This part closes the port end of a hollow aluminium crossbar and holds a camera that looks out sideways. A boat has two such bars, which makes 200 a year. The bar's section is 150 mm in chord, flat on top and round below, 42 mm at its deepest and 3 mm at the tail; its wall is 1.8 mm on top and 1.8 to 4.2 mm below. Its upper front corner has a radius of 4 mm. For the cap's screw it has a 3.2 mm hole, square to the belly, 8 mm from the bar's end and 14 mm behind the leading edge. The camera is a sealed cylinder of 12 mm diameter and 22 mm length, 56 mm behind the leading edge and 21 mm below the top, with its cable leaving inboard. Spray, sun and the odd knock are all it has to bear.

Printing in PA12 gives the bar's curved section directly, and 200 pieces a year would not repay a mould.

- **Outside:** the face follows the bar's outline and is 6 mm thick. Its edge steps in by 3 mm towards the end, so it does not catch there. At the joint it has the bar's 4 mm radius at the upper front corner, and a square tail that ends at 150 mm. With the plug's tighter corner and round tail it would stand proud of the bar there, by 0.7 mm and 0.6 mm, and leave an edge that can catch.
- **Plug:** 16 mm long, with 0.3 mm of play inside the bar's walls. It follows the belly's changing thickness.
- **Camera:** a 12.2 mm hole through face and plug supports it over its whole 22 mm, for bonding.
- **Screw:** one 2.9 mm tapping screw from below, into a 2.3 mm hole 8 mm from the bar's end.

The plug has a pocket aft of the camera.

The model, in FreeCAD:

```python
"""Port cap."""

import FreeCAD as App
import Part
from FreeCAD import Vector

BAR_CHORD = 150
BAR_T = 42
BAR_DECK = 1.8
BAR_WALL = [(0, 1.8), (12, 1.8), (32, 4.2), (92, 4.2), (114, 1.8), (150, 1.8)]  # the belly's wall: distance behind the leading edge, thickness
CAP_T, CAP_PLUG, CAP_SCREW, CAP_LENS = 6, 16, (8, 14), (56, -21)
X = Vector(1, 0, 0)


def outline(points):
    points = [Vector(0, y, z) for y, z in points]
    return Part.Face(Part.makePolygon(points + points[:1]))


def drill(place, up, d, depth, above=2.0):
    """What a hole takes out of a piece."""
    shaft = Part.makeCylinder(d / 2, above + depth, place + up * above, up * -1)
    tip = Part.makeCone(d / 2, 0, 0.3 * d, place - up * depth, up * -1)
    return shaft.fuse(tip)


def fair(table, y):
    """The table's row at y, on curves that pass through its rows and never overshoot them."""
    k = min(max(sum(row[0] <= y for row in table) - 1, 0), len(table) - 2)

    def slope(i, c):
        p, q = ((table[j + 1][c] - table[j][c]) / (table[j + 1][0] - table[j][0]) for j in (max(i - 1, 0), min(i, len(table) - 2)))
        return 2 * p * q / (p + q) if p * q > 0 else 0

    h = table[k + 1][0] - table[k][0]
    t = (y - table[k][0]) / h
    return [(1 + 2 * t) * (1 - t) ** 2 * table[k][c] + t * (1 - t) ** 2 * h * slope(k, c) + t * t * (3 - 2 * t) * table[k + 1][c] + t * t * (t - 1) * h * slope(k + 1, c) for c in range(1, len(table[0]))]


BAR_BELLY = [((0, -4), (0, -28), (22, -BAR_T), (58, -BAR_T)), ((58, -BAR_T), (95, -BAR_T), (125, -24), (BAR_CHORD, -3))]


def belly_points(inside, steps=8, walled=False):
    curves = []
    for poles in BAR_BELLY:
        curve = Part.BezierCurve()
        curve.setPoles([Vector(0, y, z) for y, z in poles])
        curves.append(curve)
    places = [(curves[0], k / steps) for k in range(steps)] + [(curves[1], k / steps) for k in range(steps + 1)]
    points = []
    for curve, t in places:
        # t is a share of the curve's length
        p, tangent = curve.getD1(curve.parameterAtDistance(curve.length() * t, 0))
        tangent.normalize()
        depth = inside + (fair(BAR_WALL, p.y)[0] if walled else 0)
        points.append(p + X.cross(tangent) * depth)
    return points


def bar_room(inside, top, walled=False):
    """The section that lies inside the belly, with the bar's corner and square tail, or inside its wall, with a round tail, up to top."""
    points = [p for p in belly_points(inside, 120, walled) if p.z < top - 2.4]
    points = [points[round(k * (len(points) - 1) / 16)] for k in range(17)]
    nose, tail = points[0], points[-1]
    if walled:
        floor = [Part.Arc(*points[k:k + 3]).toShape() for k in range(0, len(points) - 1, 2)]
        r, cut = 2.4, 0.7
        end = Vector(0, tail.y - 0.5, top)
        back = Part.Arc(tail, Vector(0, tail.y + 0.6, (tail.z + top) / 2), end).toShape()
    else:  # flush with the bar: a quarter circle, of 4 mm at the joint, and a square tail
        spline = Part.BSplineCurve()
        spline.interpolate(points)
        floor = [spline.toShape()]
        r = top - nose.z
        cut = r * (1 - 0.5 ** 0.5)
        end = Vector(0, tail.y, top)
        back = Part.LineSegment(tail, end).toShape()
    front = Vector(0, nose.y + r, top)
    deck = Part.LineSegment(end, front).toShape()
    corner = Part.Arc(front, Vector(0, nose.y + cut, top - cut), nose).toShape()
    return Part.Face(Part.Wire([*floor, back, deck, corner]))


def belly(s):
    points = belly_points(0, 60)
    a, b = next((a, b) for a, b in zip(points, points[1:]) if b.y >= s)
    return a.z + (b.z - a.z) * (s - a.y) / (b.y - a.y)


def make_port_cap():
    joint = bar_room(0.01, -0.01)
    sections = ((2.5, joint), (CAP_T - 1, bar_room(1, -1)), (CAP_T, bar_room(3, -3)))
    cap = Part.makeLoft([face.OuterWire.translated(X * x) for x, face in sections], True, True)
    cap = cap.fuse(joint.extrude(X * 2.5))
    cap = cap.fuse(bar_room(0.3, -BAR_DECK - 0.3, walled=True).extrude(X * -CAP_PLUG))

    pocket = outline([(72, -8), (112, -8), (100, -21), (72, -32)]).translated(X * -1).extrude(X * -CAP_PLUG)
    pocket = pocket.makeFillet(3, [e for e in pocket.Edges if e.BoundBox.XLength > 1])
    cap = cap.cut(pocket)

    lens = drill(Vector(CAP_T, *CAP_LENS), X, 12.2, CAP_T + CAP_PLUG + 1)
    x, s = CAP_SCREW
    up = Vector(0, belly(s + 1) - belly(s - 1), -2).normalize()
    screw = drill(Vector(-x, s, belly(s)), up, 2.3, 12)
    return cap.cut(lens).cut(screw)


result = make_port_cap()
Part.show(result)
```
